- Carries one end of a conveyor's drive roller and moves along its side rail to tension the belt.
- Datum: roller axis; x outward from the rail's inner face, y toward the rail, z down.
- Rail: 40 mm square slotted profile, centred on the axis's height. Its end lies at y = 44 to 65, depending on tension.
- A screw in the rail's centre pushes the block away, on a face at y = 35.
- Bearing: 6001 (28 × 12 × 8), from x = 0 to 8. A 12 mm shaft continues outward past x = 40.
- An encoder with a 35 × 40 mm flange sits at x = 40. The flange spans y = 0 to 35, centred on the axis's height, and has two holes for M6 at y = 27, 12 mm above and below the axis.
- Belt: inner faces 18 mm above and below the axis, edge at x = -7. The roller with its belt has a 19.5 mm radius.
- A fixed bed, 3 mm thick, carries the belt's upper run: it lies 15 to 18 mm above the axis, its edge also at x = -7, and ends at y = 23 to 44, depending on tension.
- A leg stands against the rail's outer face, x = 40, from about y = 55.
- Belt load 300 N. It must be locked from below, with the belt on.
- 60 a year.

The block has to slide, then lock, without anyone reaching inside the belt. A shoe, 8 mm thick, therefore runs under the rail to y = 110 and takes two M6 screws from below. They sit at y = 78 and 100, so both still grip when the rail's end is at 65. The shoe is 38 mm wide and clears the leg by 2 mm.

A tongue along the rail's inner face only guides the block. It is 26 mm high, which leaves 5 mm to each run of the belt and 2 mm to the bed under the upper one, and it starts at y = 27, clear of the roller.

The bearing seat is 28.01 mm, an easy fit, because the outer ring stands still under the belt's pull. Behind it a 23 mm relief frees the inner ring, and a 14 mm hole passes the shaft. Two M6 threads in the outer face hold the encoder.

It is milled from 6061, first from the outside and then from the roller's side. The shoe's two holes are drilled from below, in a third clamping. A 6.5 mm radius eases the corner where shoe meets body.

The part in CadQuery (millimetres):

```python
"""Right infeed bearing block. It is drawn with z up and mirrored at the end, so that z points down in the finished part."""

import cadquery as cq

LEAD_IN = 0.5
SHAFT = 12
BEARING_D = 28
BEARING_W = 8
BEARING_CLEAR = 23
BEARING_HOUSING = BEARING_D + 0.01
G18, G18_PITCH, G18_DRILL = 9.728, 0.907, 8.8  # G1/8
BLOCK_H, BLOCK_NOSE, BLOCK_BACK, BLOCK_R = 40, 22, 35, 8
TONGUE_T = 8
TONGUE_H = 26
TONGUE_FROM = 27
TONGUE_TO = 84
SHOE_T, SHOE_TO, SHOE_IN, SHOE_BLEND, SHOE_SCREWS = 8, 110, 2, 6.5, (78, 100)
PITCH = {3: 0.5, 4: 0.7, 5: 0.8, 6: 1, 8: 1.25, 10: 1.5, 12: 1.75, 16: 2, 14: 1, 20: 1.5, 22: 1, G18: G18_PITCH}
TAP_DRILL = {3: 2.5, 4: 3.3, 5: 4.2, 6: 5, 8: 6.8, 10: 8.5, 12: 10.2, 16: 14, G18: G18_DRILL}
CLEARANCE = {3: 3.4, 4: 4.5, 5: 5.5, 6: 6.6, 8: 9, 10: 11, 12: 13.5}


def block(x0, x1, y0, y1, z0, z1):
    return cq.Workplane("XY", origin=(x0, y0, z0)).box(x1 - x0, y1 - y0, z1 - z0, centered=False)


PLATE_SCREW_AT = [(27, 12), (27, -12)]


def end_block(wide, below):
    """The body that is as wide as the rail, and reaches so far below the roller's axis."""
    return block(0, wide, -BLOCK_NOSE, BLOCK_BACK, -below, BLOCK_H / 2).edges("|X and <Y").fillet(BLOCK_R)


def tongue():
    """Lies along the rail's inner face."""
    return block(-TONGUE_T, 0, TONGUE_FROM, TONGUE_TO, -TONGUE_H / 2, TONGUE_H / 2)


wide = 40
half = wide / 2

shoe = (
    cq.Workplane("YZ")
    .polyline([(0, 0), (0, -half - SHOE_T), (SHOE_TO, -half - SHOE_T), (SHOE_TO, -half), (BLOCK_BACK, -half), (BLOCK_BACK, 0)])
    .close()
    .extrude(wide - SHOE_IN)
    .edges(cq.selectors.NearestToPointSelector(((wide - SHOE_IN) / 2, BLOCK_BACK, -half)))
    .fillet(SHOE_BLEND)
)
housing = end_block(wide, half + SHOE_T).union(tongue()).union(shoe)

# Bearing seat, with its mouth chamfered
housing = (
    housing.cut(cq.Workplane("YZ").circle(BEARING_HOUSING / 2).extrude(BEARING_W))
    .edges(cq.selectors.NearestToPointSelector((0, 0, 0)))
    .chamfer(LEAD_IN)
)
housing = housing.cut(cq.Workplane("YZ").circle(BEARING_CLEAR / 2).extrude(BEARING_W + 1))
housing = housing.cut(cq.Workplane("YZ").circle((SHAFT + 2) / 2).extrude(wide))

# Tapped holes for the plate, M6
plate_screws = cq.Workplane("YZ", origin=(wide, 0, 0)).pushPoints(PLATE_SCREW_AT)
housing = housing.cut(plate_screws.circle(6 / 2).extrude(-14))
housing = housing.cut(plate_screws.circle(TAP_DRILL[6] / 2).extrude(-(14 + 3 * PITCH[6])))

# Clearance holes in the shoe, M6
housing = housing.cut(
    cq.Workplane("XY", origin=(half, 0, -half - SHOE_T))
    .pushPoints([(0, y) for y in SHOE_SCREWS])
    .circle(CLEARANCE[6] / 2)
    .extrude(SHOE_T)
)

result = housing.mirror("XY")
```
